This pin joins a plastic bar to a plastic yoke in a worn wrist linkage and swings through 27° in a cold, wet, disinfected room. Measured from the bar's inner face, the bar offers a 10 mm hole 17.5 mm long, then a 14 mm counterbore that may be only 1 mm deep; on the other side come a 0.5 mm thrust washer, a dry-running bush of 10 mm bore and 15 mm length, and the yoke's far face at 15.7 mm, where a 1 mm washer and an M4 screw must hold the yoke on. The worst load is 300 N across the pin, acting 77.5 mm beyond the bar's face; damp swells the plastics by about 0.25 mm along the pin, a cap needs a 7 mm press hole in the outer end, and 100 pins are needed a year.

The load bends the pin with 300 × 77.5 = 23 N·m, most of all at the bar's face. There I allow no step: the 10.08 mm press shank runs by a short taper into a 9.95 mm journal.

The cap's 7 mm hole is carried on until 5 mm of solid end is left for the M4 thread. That saves about 7 g and leaves 73 mm³ of section modulus, so the stress is about 320 MPa. Stainless 420, hardened and tempered to 34 HRC, would carry this, but so high a temper costs it much of its resistance to rust, and chlorine disinfectants pit it, which would also roughen the journal in its dry bush. So the pin is of stainless 17-4PH, aged at 550 °C (H1025) to about 35 HRC: it yields near 1000 MPa, three times the stress, and resists the wet far better. The pin is turned from bar that is bought aged, and journal and shank are ground last, for the press fit and the dry bush.

The journal is 16.1 mm long. The washer is tightened on its end, not on the yoke, which leaves 0.4 mm of end play; swelling takes about 0.25 mm of it. A 13.5 mm head, 1 mm thick, sits within the shallow counterbore.

The model, in CadQuery:

```python
"""Pivot pin, of stainless 17-4PH in condition H1025."""

import cadquery as cq

YOKE_SEAT = 77
YOKE_FLOOR = 61.8
PIN_D, PIN_PLAY, PIN_TIGHT, PIN_BORE, PIN_END, SHANK_L, PIN_HEAD_D, PIN_HEAD_H, END_PLAY = 10, 0.05, 0.08, 7, 5, 17.5, 13.5, 1, 0.4
THRUST_T = 0.5
BOSS_FACE = YOKE_SEAT + THRUST_T
SCREW_D = 4
JOURNAL_L, PIN_TOP = BOSS_FACE - YOKE_FLOOR + END_PLAY, SHANK_L + PIN_HEAD_H
JOURNAL_R, SHANK_R = (PIN_D - PIN_PLAY) / 2, (PIN_D + PIN_TIGHT) / 2
PIN_PROFILE = [(SCREW_D / 2, -JOURNAL_L), (JOURNAL_R - 0.3, -JOURNAL_L), (JOURNAL_R, 0.3 - JOURNAL_L), (JOURNAL_R, -THRUST_T), (SHANK_R, THRUST_T), (SHANK_R, SHANK_L),
               (PIN_HEAD_D / 2, SHANK_L), (PIN_HEAD_D / 2, PIN_TOP), (PIN_BORE / 2, PIN_TOP), (PIN_BORE / 2, PIN_END - JOURNAL_L), (SCREW_D / 2, PIN_END - JOURNAL_L)]

result = cq.Workplane("XZ").polyline(PIN_PROFILE).close().revolve(360, (0, 0), (0, 1))
```
